Between uses the outlet of a hand pump has to be closed against drips and evaporation, by a part that can't be lost and that hangs clear of the jet when open. From the end of the vertical outlet tube, 6.0 mm outside, a nozzle 5.0 mm across reaches 3 mm further down, and the spout arm leaves the tube free for 13 mm upwards; a fixed horizontal pin, 2.4 mm thick, in a window 3.4 mm wide and 5.6 mm high, lies 84 mm to the side and 15 mm above the tube's end, and the part must snap on it from below and swing down 80° or more. Fingers pull it off with about 10 N; it meets drops of reagent and 121 °C in the autoclave, and 8,000 are required each year.

Cap, tether and eye come from one shot of PP, so there is nothing to join and nothing to lose.

The cap must seal on a tube whose diameter varies a little. Its bore therefore tapers by 2° a side, from 6.08 mm near the mouth to 5.34 mm at the floor. At the tube's end it measures 5.94 mm, 0.06 mm tight, and it simply goes on further over a thinner tube. So slight a taper holds by friction. The floor is 8.6 mm below the tube's end, clear of the nozzle. A wider entry guides the tip in, and a disc 16.4 mm across and 2.2 mm thick gives the fingers a hold.

The tether, 2.4 × 1.6 mm, lies on the mould's parting line. It ends in an eye 5 mm across and 3 mm wide with a 2.6 mm hole. The eye's mouth, open at the top, is 1.8 mm wide and snaps over the 2.4 mm pin, after which the cap swings freely.

The model, in CadQuery:

```python
"""Spout cap. Z points up, and the outlet tube's end lies at x = REACH, y = 0, z = TIP_Z."""

import cadquery as cq

REACH = 164.5
TUBE_D = 6
TIP_Z = -1
PIVOT_X, PIVOT_Z, PIVOT_D, EYE_R, EYE_W = 80.5, 14, 2.4, 2.5, 3
CAP_R, CAP_Z, CAP_END, STRAP_T, STRAP_W = 8.2, 5, -11, 1.6, 2.4
CAP_TIGHT = 0.06  # a self-holding taper: the cap goes on as far as the tube's size lets it


def both_sides(points):
    return [*points, *[(-u, v) for u, v in reversed(points)]]


grip, mouth = (TUBE_D - CAP_TIGHT) / 2, PIVOT_D / 2 - 0.3

tether_start, tether_end = PIVOT_X + EYE_R - 0.6, REACH - 7.5
tether = (
    cq.Workplane("YZ", origin=(tether_start, 0, PIVOT_Z))
    .slot2D(STRAP_W, STRAP_T)
    .workplane(offset=tether_end - tether_start)
    .center(0, CAP_Z - PIVOT_Z)
    .slot2D(STRAP_W, STRAP_T)
    .loft()
)

# the eye clips on the pivot, so the cap swings down out of the jet
eye_plane = cq.Workplane("XZ", origin=(PIVOT_X, 0, PIVOT_Z))
eye = eye_plane.circle(EYE_R).circle(PIVOT_D / 2 + 0.1).extrude(EYE_W / 2, both=True)
eye = eye.cut(
    eye_plane.polyline(both_sides([(mouth, 0), (mouth, 1.3), (mouth + 0.7, EYE_R)]))
    .close()
    .extrude(EYE_W, both=True)
)

thimble = [(0, CAP_END), (3.7, CAP_END), (4.8, CAP_Z - 1.1), (CAP_R, CAP_Z - 1.1), (CAP_R, CAP_Z + 1.1), (grip + 0.95, CAP_Z + 1.1),
           (grip + 0.45, TIP_Z + 3), (grip + 0.07, TIP_Z + 2), (grip - 0.3, CAP_END + 1.4), (0, CAP_END + 1.4)]
profile = (
    cq.Sketch()
    .polygon([*thimble, thimble[0]])
    .vertices(">X")
    .fillet(0.9)
    .reset()
    .vertices(cq.selectors.NearestToPointSelector((3.7, CAP_END, 0)))
    .fillet(1.2)
    .reset()
)
cap = (
    cq.Workplane("XZ", origin=(REACH, 0, 0))
    .placeSketch(profile)
    .revolve(360, (0, 0, 0), (0, 1, 0))
)

result = tether.union(eye).union(cap)
```
